A drone's body is two thin plastic shells that meet edge to edge on a level seam, and this part joins them from inside along the front right flank, guides the upper shell into place and keeps rain out; 120 are needed a year. With x aft and y right from the craft's centre, the outer skin runs along the seam through about (-50, 237), (-120, 196) and (-182, 159), its 1.2 mm walls leaning inward above and below, and round arm stubs enter along the lines at 90° and 150° from +x, with flared roots up to 27 mm in radius. The upper shell is lowered on after the lower one is fixed, when nobody can reach the seam from inside, and the seam carries only handling loads because a metal frame takes the flight loads.

The upper shell goes on blind, so the strip has to sit firmly in the lower one first and then act as a guide. It reaches 15 mm into each shell, which gives both a wide bonded lap. Its outer face follows the inside of the skin with 0.2 mm left for glue.

That face curves in two directions, and only 120 are needed, so I sinter it from PA12 without tooling. The laps are 2 mm thick. A rib along the seam, also 2 mm thick, reaches 6 mm inward from the glue line and stiffens the long, curved strip. Behind the joint itself the rib stands back 0.3 mm, which leaves a small groove.

Both ends are cut parallel to the arms, 26 mm from their axes, where the stubs take over from the flank.

The model, in CadQuery:

```python
"""Front right strip."""

import math
import cadquery as cq

SIDE_ANGLES = [60 * k for k in range(6)]  # midway between the arms
GLUE = 0.2  # bond line on the shells
WALL = 1.2
DRAFT = 0.08  # slope of the shells at their parting
STRIP_LAP, STRIP_T, STRIP_RIB, STRIP_END = 15, 2, 6, 26  # strips behind the seam, which end short of each stub
SKIRT = 6  # the skins run on past the parting, where they are trimmed
BELLY = -125  # flat of the belly
HULL = [
    (-344, 5, 2, 5, 4, 4, 8, 8, 5),
    (-340, 18, 4, 17, 14, 14, 22, 22, 18),
    (-332, 30, 8, 28, 28, 24, 40, 40, 38),
    (-315, 42, 13, 38, 46, 33, 61, 61, 62),
    (-290, 54, 17, 46, 65, 42, 83, 83, 85),
    (-252, 67, 21, 53, 85, 51, 104, 104, 104),
    (-217, 76, 23, 57, 100, 57, 120, 131, 115),
    (-182, 83, 25, 60, 110, 62, 133, 159, 122),
    (-120, 91, 27, 64, 121, 67, 146, 196, -BELLY),
    (-50, 95, 30, 66, 127, 69, 153, 237, -BELLY),
    (0, 94, 32, 66, 128, 68, 154, 260, -BELLY),
    (50, 90, 33, 63, 127, 66, 154, 240, -BELLY),
    (120, 81, 33, 54, 121, 59, 147, 204, -BELLY),  # rear of the belly
    (182, 69, 32, 43, 108, 50, 131, 172, 110),
    (217, 59, 31, 35, 96, 43, 115, 147, 90),
    (238, 49, 29, 27, 83, 37, 100, 114, 74),
    (254, 40, 26, 21, 69, 31, 85, 85, 59),
    (267, 29, 20, 17, 46, 19, 60, 60, 41),
    (278, 16, 9, 12, 20, 11, 29, 29, 19),
    (283, 5, 2, 5, 4, 4, 8, 8, 5),
]
STRAKE_TOP, STRAKE_UNDER = 26, 32  # the strakes' thickness near their edge
FIN_Y, FIN_W, FIN_SWEEP, FIN_FROM, FIN_TO = 76, 20, 10, 180, 250  # the shoulders end in two tail fins
COUPLING_R = 325


def polar(r, angle):
    a = math.radians(angle)
    return r * math.cos(a), r * math.sin(a)


def even(rows, count):
    """Rows on smooth curves through the given ones, closer together toward both ends."""
    steps = [math.hypot(b[0] - a[0], 0.8 * max(abs(v - u) for u, v in zip(a[1:], b[1:]))) for a, b in zip(rows, rows[1:])]
    rates = [[(v - u) / h for u, v in zip(a, b)] for a, b, h in zip(rows, rows[1:], steps)]
    slopes = [rates[0], *([2 * p * q / (p + q) if p * q > 0 else 0 for p, q in zip(a, b)] for a, b in zip(rates, rates[1:])), rates[-1]]
    out = []
    for i in range(count):
        u = i / (count - 1)
        s, k = sum(steps) * (u - 0.8 * math.sin(math.tau * u) / math.tau), 0
        while k < len(steps) - 1 and s > steps[k]:
            s, k = s - steps[k], k + 1
        t, h = s / steps[k], steps[k]
        out.append([(1 + 2 * t) * (1 - t) ** 2 * a + t * (1 - t) ** 2 * h * p + t * t * (3 - 2 * t) * b + t * t * (t - 1) * h * q for a, b, p, q in zip(rows[k], rows[k + 1], slopes[k], slopes[k + 1])])
    return out


def flank(y0, h0, hull, tip, edge):
    """From the shoulder down to the parting: a plain cheek, which grows into the strake."""
    span = max(tip - hull, 0)
    t = min(span / 50, 1)
    grown, root = t * t * (3 - 2 * t), edge + 0.08 * min(span, 100)
    cheek = [(y0 + (hull - y0) * a, h0 * b) for a, b in ((0.36, 0.82), (0.6, 0.66), (0.76, 0.5), (0.86, 0.35), (0.93, 0.21))]
    strake = [((y0 + hull) / 2, (h0 + root) / 2 + 2), (hull - 3, root + 1), (hull + 0.2 * span, root - 0.01 * span), (tip - 0.2 * span - 14, edge), (tip - 5, edge - 6)]
    return [(a[0] + (b[0] - a[0]) * grown + span * (1 - grown) * k / 4, a[1] + (b[1] - a[1]) * grown) for k, (a, b) in enumerate(zip(cheek, strake))]


def cage(row, side):
    """Control points of one cross-section of the upper (1) or lower (-1) skin."""
    x, spine, spine_w, deck, shoulder_y, shoulder, hull, tip, belly = row
    k = min(hull / 120, 1)
    if side > 0:
        valley = min(1.6 * spine_w, 0.68 * shoulder_y)
        half = [(0.22 * valley, spine), (0.57 * valley, deck + 0.4 * (spine - deck)), (valley, deck), ((valley + shoulder_y) / 2 - 4 * k, (deck + shoulder) / 2), (shoulder_y - 8 * k, shoulder + k), (shoulder_y + 6 * k, 0.95 * shoulder)]
    else:
        half = [(hull * a, belly * b) for a, b in ((0.2, 1), (0.42, 1), (0.6, 1), (0.78, 0.84), (0.89, 0.64))]
    half += flank(*half[-1], hull, tip, STRAKE_TOP if side > 0 else STRAKE_UNDER)
    half += [(max(tip, hull) - DRAFT * h, h) for h in (min(3 * k, half[-1][1] / 2), -2, -SKIRT)]
    swept = FIN_SWEEP * min(max((x - FIN_FROM) / (FIN_TO - FIN_FROM), 0), 1) ** 2
    half = [(x + swept * math.exp(-(((y - FIN_Y) / FIN_W) ** 2)), y, h) for y, h in half]
    return [cq.Vector(x, -y, h) for x, y, h in half[::-1]] + [cq.Vector(*p) for p in half]


def bspline(points):
    """The clamped, uniform cubic B-spline with these control points, drawn through its knots."""
    last = len(points) - 3
    through = [points[0]]
    for i in range(1, last):
        a, c = 3 if i == 1 else 2, 3 if i == last - 1 else 2
        through.append((points[i] * a + points[i + 1] * (12 - a - c) + points[i + 2] * c) * (1 / 12))
    through.append(points[-1])
    tangents = [(points[1] - points[0]) * 3, (points[-1] - points[-2]) * 3]
    return cq.Edge.makeSpline(through, tangents=tangents, parameters=[float(i) for i in range(last + 1)], scale=False)


def skin(side, out=0.0):
    """All that lies within a surface `out` outside the upper (1) or lower (-1) skin."""
    net, wires = [cage(row, side) for row in even(HULL, 64)], []
    for i, row in enumerate(net):
        before, after, points = net[max(i - 1, 0)], net[min(i + 1, len(net) - 1)], []
        for j, p in enumerate(row):
            across = (row[j + 1] - p if j < len(row) - 1 else p - row[j - 1]).normalized() + (p - row[j - 1] if j else row[1] - p).normalized()
            q = p + (after[j] - before[j]).cross(across).normalized() * (out / math.sqrt(across.Length / 2))
            x = q.x if 0 < i < len(net) - 1 else row[0].x + (out if i else -out)
            h = q.z if 0 < j < len(row) - 1 else -SKIRT
            points.append(cq.Vector(x * (1 - DRAFT * min(h, 20) / 250), q.y, side * h))
        wires.append(cq.Wire.assembleEdges([bspline(points), cq.Edge.makeLine(points[-1], points[0])]))
    return cq.Workplane(obj=cq.Solid.makeLoft(wires))


angle = SIDE_ANGLES[2]


def band(side, start, end, outer, inner):
    return (
        cq.Workplane("XY", origin=(0, 0, side * start))
        .center(2 * STRIP_END, 0)
        .polyline([(0, 0), polar(COUPLING_R + 50, -30), polar(COUPLING_R + 50, 30)])
        .close()
        .extrude(side * (end - start))
        .rotate((0, 0, 0), (0, 0, 1), angle)
        .intersect(skin(side, -WALL - GLUE - outer))
        .cut(skin(side, -WALL - GLUE - inner))
    )


strip = band(1, -STRIP_T / 2, STRIP_T / 2, 0.3, STRIP_RIB)
for side in (1, -1):
    strip = strip.union(band(side, GLUE, STRIP_LAP, 0, STRIP_T))

result = strip
```
